- A sprung wheel rides on moving strip and measures its length. This arm holds the wheel's two guides above it.
- Datum: the axis of an upright M20 threaded post beside the wheel. The arm must be adjustable in height and direction on it.
- Guides: two bronze bushes with their axes 97 and 137 mm from the datum, in line with it. Each has a neck 16.04 mm in diameter and 16 mm long, pressed in from below up to a 19 mm shoulder.
- A 12 mm plunger slides in each bush. Its 17 mm hexagon head comes down on the bush's top and stops the wheel's fall when there is no strip.
- Springs push each bush upward with up to 33 N.
- Dusty workshop, 5 to 40 °C.
- Yearly number: 40.

Two parallel bores and a clamped end are all this arm needs, so it is a piece of bright flat bar, 40 x 16 mm, sawn 182 mm long. At 40 a year that needs no tooling. It is S235, zinc plated.

The 16 mm thickness equals the length of the bushes' necks, so their tops lie flush and the plunger heads land on them. The 16 mm seats are reamed, which leaves 0.04 mm of interference for the press fit.

The hole for the post is 20.5 mm. The arm slides and swings freely on the thread until a nut above and one below clamp it. An M20 nut measures about 35 mm over its corners, so it bears fully on the 40 mm width.

Strength is no concern: 66 N at a mean of 117 mm gives 7.7 N m, about 9 MPa across the post's hole. The corners are chamfered 3 mm.

The part in CadQuery (millimetres):

```python
"""Encoder arm.

x = 0 is the wheel's middle plane, not the post's axis, which stands at x = 52; the guides lie toward -x. z = 0 is the arm's underside.
"""

import cadquery as cq

POST_X = 52
ENCODER_POST_HOLE = 20.5
ARM_X = (-105, 77)
ARM_W = 40
ARM_T = 16
PLUNGER_X = (-45, -85)
BUSH_SEAT = 16

result = (
    cq.Workplane("XY")
    .center(sum(ARM_X) / 2, 0)
    .rect(ARM_X[1] - ARM_X[0], ARM_W)
    .extrude(ARM_T)
    .edges("|Z")
    .chamfer(3)
    .faces(">Z")
    .workplane(origin=(0, 0, ARM_T))
    .pushPoints([(POST_X, 0)])
    .hole(ENCODER_POST_HOLE)
    .pushPoints([(x, 0) for x in PLUNGER_X])
    .hole(BUSH_SEAT)
)
```
